This cover closes the rear of a robot's waist, between two plates, and keeps hands off the electronics.

- Datum: top of the lower plate, z = 0, at the robot's centre; y to the rear. The upper plate's underside is at z = 66 mm.
- The outer skirt's inner face is a 554 mm square with 115 mm corners; its top edge is at z = 3.
- At y = −60 it meets a fixed front cover. There the section is a 3 mm floor, hump sides at x = ±210 leaning in 3°, a top at z = 65, and an opening 384 mm wide.
- Electronics reach x = ±180 and y = 218; cables rise through the top.
- With the skirt off, it must withdraw rearward while both plates and the front cover stay.
- Wiped daily; 1,200 a year.

Service decides the shape: a U that is open to the front can slide back past everything standing on the plate. I vacuum form it from flame-retardant ABS with a 3 mm wall, rout the edges and paint it.

The floor lies on the lower plate and finishes level with the skirt's top. The hump continues the front cover's section and closes behind the electronics at y = 230, with 90 mm corners. Its 3° sides release from the mould. A lip about 15 mm wide round the top opening stiffens the wall and leaves the cables free.

It needs no screws. The hump stops 1 mm under the upper plate, the front cover blocks it forward with a 0.6 mm seam, and the skirt surrounds it with 0.5 mm of play. Taking the skirt off releases it.

CAD program (FreeCAD, mm):

```python
"""Rear waist tray. It lies shut in by lower plate, upper plate, front cover and skirt.

Heights are above the ground the robot drives on: the lower plate's top, the brief's z = 0, is at z = 184 here.
"""

import math
import FreeCAD as App
import Part
from FreeCAD import Vector

BASE = 560
CORNER_R = 118
WALL = 3
DRAFT = 3
SKIRT_TOP = 187
SEAM = 0.6
CORE, CORE_Y, CORE_R, CORE_LIP = (420, 380), 40, 90, 18  # the waist's core
TRAY_SEAM_Y = -60  # with the rear skirt off, the tray behind this seam slides out and bares fuses, board and computer
DECK_LOW = 250
DECK_TOP = 320
Z = Vector(0, 0, 1)


def tan(degrees):
    return math.tan(math.radians(degrees))


def rounded(width, depth, r, y=0, z=0):
    """A rectangle with round corners, as a wire at height z."""
    a, b = width / 2, depth / 2
    return Part.Wire([
        Part.makeLine(Vector(r - a, y - b, z), Vector(a - r, y - b, z)),
        Part.makeCircle(r, Vector(a - r, y - b + r, z), Z, 270, 360),
        Part.makeLine(Vector(a, y - b + r, z), Vector(a, y + b - r, z)),
        Part.makeCircle(r, Vector(a - r, y + b - r, z), Z, 0, 90),
        Part.makeLine(Vector(a - r, y + b, z), Vector(r - a, y + b, z)),
        Part.makeCircle(r, Vector(r - a, y + b - r, z), Z, 90, 180),
        Part.makeLine(Vector(-a, y + b - r, z), Vector(-a, y - b + r, z)),
        Part.makeCircle(r, Vector(r - a, y - b + r, z), Z, 180, 270),
    ])


def plan(inset):
    """The skirt's outline from above."""
    return Part.Face(rounded(BASE - 2 * inset, BASE - 2 * inset, CORNER_R - inset))


def drafted(size, r, low, top, edge_r, y=0):
    """A block with round corners that narrows upward, its top edge rounded."""
    lean = (top - low) * tan(DRAFT)
    block = Part.makeLoft([
        rounded(size[0], size[1], r, y, low),
        rounded(size[0] - 2 * lean, size[1] - 2 * lean, r - lean, y, top),
    ], True, True)
    return block.makeFillet(edge_r, [e for e in block.Edges if e.CenterOfMass.z > top - 0.1])


def tray_body(inset, reach=BASE + 20):
    """The waist's floor and raised core as a solid."""
    floor = SKIRT_TOP - inset
    grow = 2 * inset * (tan(DRAFT) - 1)
    height = 10 - inset
    body = Part.makeBox(reach, reach, height, Vector(-reach / 2, -reach / 2, floor - height))
    core = drafted((CORE[0] + grow, CORE[1] + grow), CORE_R + grow / 2, floor, DECK_LOW - 1 - inset, 7 - inset, CORE_Y)
    body = body.fuse(core).removeSplitter()
    foot = [e for e in body.Edges if abs(e.CenterOfMass.z - floor) < 0.1 and e.Length < reach - 1]
    return body.makeFillet(3 + inset, foot)


def tray_window():
    return Part.Face(rounded(CORE[0] - 2 * CORE_LIP, CORE[1] - 2 * CORE_LIP, CORE_R - CORE_LIP, CORE_Y))


def tray_side():
    """All that lies behind the waist tray's seam."""
    return Part.makeBox(2 * BASE, BASE, DECK_TOP, Vector(-BASE, TRAY_SEAM_Y + SEAM / 2, 0))


outline = plan(WALL + 0.5).extrude(Z * DECK_TOP).common(tray_side())
tray = tray_body(0).cut(tray_body(WALL, BASE + 40))
tray = tray.common(outline)
tray = tray.cut(tray_window().extrude(Z * DECK_TOP))

result = tray.removeSplitter()
Part.show(result)
```
